- The handle by which a person with tremor or spasms steers an eating arm.
- It sits on a polished stainless tube, 20 mm across. The tube is free from 103 to 376 mm from the lift axis, and the hand's middle should be at about 234 mm.
- It is put on from the tube's end at assembly.
- Steady force is about 10 N; a spasm pulls or pushes with 100 N. The hand may be weak, wet or greasy, and should not slide toward the shoulder.
- Wiped daily with detergent. No gaps that hold food, no hard edges.
- 250 a year.

A wet, weak hand needs a soft surface with something to hold against. I compression mould the grip in silicone, which stands detergent and stretches enough to go on without glue or a clamp.

The bore is 19 mm on a 20 mm tube, a stretch of 5%, so it hugs the tube along its full 118 mm. The bore runs at 19 mm right up to both end faces: a chamfer of 0.5 mm would leave a groove about 0.5 mm wide and deep round the tube, which would hold food. Placed from 175 to 293 mm, its middle is at 234 mm.

Nine rounded ribs, 9.7 mm apart, run between 25.8 and 27.8 mm in diameter. At the shoulder end the grip swells to about 30 mm, which gives the hand a stop before the bare tube.

Both ends taper to under 23 mm, so there is only a low step to wipe along. The wall is 3.4 mm at the rib roots.

CAD program (build123d, mm):

```python
"""Grip. z = 0 is its shoulder end, 175 mm from the lift axis, and z points to the wrist."""

from build123d import *

TUBE_D = 20
GRIP_L = 118
RIBS = 9
RIB_PITCH = 9.7
RIB_FROM = 17.5
RIB_ROOT = 12.9
RIB_CREST = 13.9


def profile(path, plane=Plane.XZ):
    """A closed sketch through points. ((via), (end)) is an arc; a third number rounds that corner or, if negative, chamfers it."""
    with BuildSketch(plane) as sketch:
        with BuildLine():
            at = path[0][:2]
            for step in (*path[1:], path[0]):
                if isinstance(step[0], tuple):
                    ThreePointArc(at, *step)
                    at = step[1]
                elif step[:2] != at:
                    Line(at, step[:2])
                    at = step[:2]
        make_face()
        for x, y, size in (step for step in path if len(step) == 3):
            corner = sketch.vertices().sort_by_distance((x, y, 0))[0]
            fillet(corner, size) if size > 0 else chamfer(corner, -size)
    return sketch.sketch


GRIP_BORE = TUBE_D - 1  # no chamfer at either end: it would leave a groove round the tube

ribs = [((RIB_CREST, RIB_FROM + (k + 0.5) * RIB_PITCH), (RIB_ROOT, RIB_FROM + (k + 1) * RIB_PITCH)) for k in range(RIBS)]
with BuildPart() as grip:
    revolve(profile([(GRIP_BORE / 2, 0), (11.2, 0), (12.2, 7), ((15.2, 13), (RIB_ROOT, RIB_FROM)), *ribs, ((13.2, 110), (11.4, GRIP_L)),
                     (GRIP_BORE / 2, GRIP_L)]), Axis.Z)

result = grip.part
```
